A gas spring balances the hand lever of a loading ramp. Its upper end needs an anchor beside a steel post.

Datum: the lower of two M8 bolt positions on the post's flat side; x points toward the lever, z up.

- Bolts at (0, 0) and (0, 30), running right through the post in sleeves.
- The post's edge is at x = 17.
- A round boss of 20 mm diameter, which carries the spring's eye, is welded to the anchor at (45, 20), on the post's side.
- The spring pushes up with 900 N. Its line lies 32 mm behind the anchor's rear face.
- The post is already galvanised when this is fitted, so no welding on it.
- 160 a year, dry indoor use.

With welding on the post ruled out, the anchor is a flat plate that bolts to it and reaches past its edge. Laser-cut S235 gives the outline and both 9 mm holes in one operation; it is zinc coated after the boss is welded on.

The spring pushes 45 mm to the side of the bolts. That moment, 900 x 45 = 40.5 N·m, becomes 1,350 N across each bolt at 30 mm spacing. With half the lift added, each carries about 1.4 kN sideways. The spring's offset to the rear adds less than 1 kN of pull, and an M8 takes both easily.

Thickness comes from twist. The force acts 36 mm from the plate's middle, 32.4 N·m in all, and the plate is about 42 mm high at the boss's edge. At 8 mm thick the shear stress is some 42 MPa.

The plate is 55 mm high on the post and tapers to 24 mm at its tip, around the boss.

The model, in FreeCAD:

```python
"""Post ear. The brief's datum, the lower bolt, lies at x = 651, z = 577 here; x points toward the lever and z up, as in the brief."""

import FreeCAD as App
import Part
from FreeCAD import Vector

BEAM = (40, 60, 3)
CLEAR = {3: 3.4, 4: 4.5, 5: 5.5, 6: 6.6, 8: 9, 10: 11, 12: 13}
OUTER_X = 638
GAS_TOP = (696, 597)
EAR_T = 8
POST_EAR = (634, 565, 620)
POST_EAR_BOLTS = [(651, 577), (651, 607)]


def plate(points, t, r=0, holes=()):
    """A flat piece, half of its thickness on each side of the XZ plane, with round corners and holes (x, z, diameter)."""
    wire = Part.makePolygon([Vector(x, -t / 2, z) for x, z in [*points, points[0]]])
    p = Part.Face(wire).extrude(Vector(0, t, 0))
    if r:
        p = p.makeFillet(r, [e for e in p.Edges if e.BoundBox.YLength > t / 2])
    for x, z, d in holes:
        p = p.cut(Part.makeCylinder(d / 2, t + 2, Vector(x, -t / 2 - 1, z), Vector(0, 1, 0)))
    return p


(x, z), (inner, low, high), edge = GAS_TOP, POST_EAR, OUTER_X + BEAM[1] / 2
shape = [(inner, low), (edge, low), (x + 14, z - 12), (x + 14, z + 12), (edge, high), (inner, high)]

result = plate(shape, EAR_T, 3, [(*c, CLEAR[8]) for c in POST_EAR_BOLTS])
Part.show(result)
```
